Left half of a small tilting camera head, meeting the right half on the centre plane. Positions are in mm from the tilt axis at that plane: x rearward, y outward.

- Camera block: 48 long, 39 wide, 44 high, centred at x −4, with M2 threads in its side at x −20 and 15. Its lens barrel, 38.8 across, points forward and ends at x −49.
- Pivot: a brass pin on the tilt axis. Its 23 mm flange seats from inside against a face at y 24.5; its 11.4 mm collar passes outward. Two 2.2 mm thread-forming screws hold it, 8.5 above and below the axis.
- Fixed yoke: inner face at y 32, with a bearing flange 16.5 across standing out to y 31.2.
- Behind the axis the head must stay within 42 mm of it, as it tilts from −30° to +90°.
- Tilt torque up to 0.1 Nm; in view; 20 a year.

A rounded hollow shape with bosses inside, at 20 a year, suits printing in PA12, followed by paint. The wall is 1.8 mm.

The camera block serves as the head's backbone. Each half is screwed to it by two M2 screws, so the halves need no joint of their own. Their heads sink into 4.4 mm pockets.

A boss 23 mm across backs the pivot's flange at y 24.5. It is 5.7 mm deep, enough for the 4.5 mm that the thread-forming screws reach into it.

The outside swells to y 30.5 near the axis, too close to the yoke's bearing flange once paint and print tolerance are counted. A 21 mm recess at y 30.2 restores 1 mm. The rear corners are drawn in to about 39 mm from the axis, so they clear the 42 mm limit through the whole tilt. A 40 mm opening in front leaves 0.6 mm around the lens barrel.

CAD program (FreeCAD, mm):

```python
"""Head left. The finished half lies at negative y: the brief's outward is -y here."""

import FreeCAD as App
import Part
from FreeCAD import Vector
from math import cos, radians, sin


def polar(radius, angle):
    return radius * cos(radians(angle)), radius * sin(radians(angle))


def bolt_circle(diameter, count, first=0):
    return [polar(diameter / 2, first + 360 * k / count) for k in range(count)]


CLEARANCE = {2: 2.4, 2.5: 2.9, 3: 3.4, 4: 4.5, 5: 5.5, 6: 6.6, 8: 9}
PLASTIC_PILOT = 1.7
YOKE_R = 61
YOKE_TOP = 88
YOKE_WALL = 1.8
YOKE_SLOT = 32
CHEEK_BOSS = 6
HEAD_ROWS = [(-50, 54, 54, 26.5), (-32, 60, 61, 26), (-5, 61, 62, 20), (20, 60, 60, 20), (31, 50, 48, 20), (36, 28, 26, 12)]  # x, width, height, corner
LENS_D = 40
BLOCK_SIZE = (48, 39, 44)
BLOCK_SCREW_X = (-20, 15)
HEAD_BOSS_Y, HEAD_SCREW_Y = 24.5, 26.5
HEAD_RELIEF_D, HEAD_RELIEF_Y = 21, 30.2  # clears the tilt bearing's flange
TRUNNION_FLANGE = 23
TRUNNION_COLLAR = 11.4
TRUNNION_HOLES = bolt_circle(17, 2, 90)


def rounded_rectangle(x, width, height, radius):
    """A wire square to x, with its width along y and its height along z."""
    y, z = width / 2 - radius, height / 2 - radius
    corners = []
    for k, (cy, cz) in enumerate([(y, z), (-y, z), (-y, -z), (y, -z)]):
        centre = Vector(x, cy, cz)
        corners.append([centre + Vector(0, *polar(radius, 90 * k + turn)) for turn in (0, 45, 90)])
    edges = []
    for k, corner in enumerate(corners):
        edges.append(Part.Arc(*corner).toShape())
        edges.append(Part.LineSegment(corner[2], corners[(k + 1) % 4][0]).toShape())
    return Part.Wire(edges)


def side_cylinder(x, z, diameter, near, far):
    """A cylinder along y, from near to far."""
    return Part.makeCylinder(diameter / 2, far - near, Vector(x, near, z), Vector(0, 1, 0))


def keep_between(shape, near, far):
    """Keeps what lies between two planes square to y."""
    corner = Vector(-2 * YOKE_R, near, -2 * YOKE_TOP)
    return shape.common(Part.makeBox(4 * YOKE_R, far - near, 4 * YOKE_TOP, corner))


def head_form(wall):
    first, last = HEAD_ROWS[0][0], HEAD_ROWS[-1][0]
    sections = []
    for x, width, height, radius in HEAD_ROWS:
        place = x - wall * (2 * x - first - last) / (last - first)
        sections.append(rounded_rectangle(place, width - 2 * wall, height - 2 * wall, radius - wall))
    return Part.makeLoft(sections, True, False, False, 8)


def make_head_right():
    bosses = [side_cylinder(0, 0, TRUNNION_FLANGE, HEAD_BOSS_Y, HEAD_BOSS_Y + YOKE_SLOT)]
    for x in BLOCK_SCREW_X:
        bosses.append(side_cylinder(x, 0, CHEEK_BOSS + 0.6, BLOCK_SIZE[1] / 2, BLOCK_SIZE[1] / 2 + YOKE_SLOT))
    boss_form = head_form(YOKE_WALL / 2)
    bosses = [boss.common(boss_form) for boss in bosses]

    head = head_form(0).cut(head_form(YOKE_WALL))
    head = keep_between(head, 0, YOKE_R)
    head = head.multiFuse(bosses).removeSplitter()

    lens = Part.makeCylinder(LENS_D / 2, 4 * YOKE_WALL, Vector(HEAD_ROWS[0][0] - 2 * YOKE_WALL, 0, 0), Vector(1, 0, 0))
    holes = [
        lens,
        side_cylinder(0, 0, TRUNNION_COLLAR + 0.3, 0, YOKE_SLOT),
        side_cylinder(0, 0, HEAD_RELIEF_D, HEAD_RELIEF_Y, YOKE_SLOT),
    ]
    for x, z in TRUNNION_HOLES:
        holes.append(side_cylinder(x, z, PLASTIC_PILOT, 0, YOKE_SLOT))
    for x in BLOCK_SCREW_X:
        holes.append(side_cylinder(x, 0, CLEARANCE[2], 0, YOKE_SLOT))
        holes.append(side_cylinder(x, 0, 4.4, HEAD_SCREW_Y, YOKE_SLOT))
    for hole in holes:
        head = head.cut(hole)
    return head.removeSplitter()


right = make_head_right()

result = right.mirror(Vector(0, 0, 0), Vector(0, 1, 0))
Part.show(result)
```
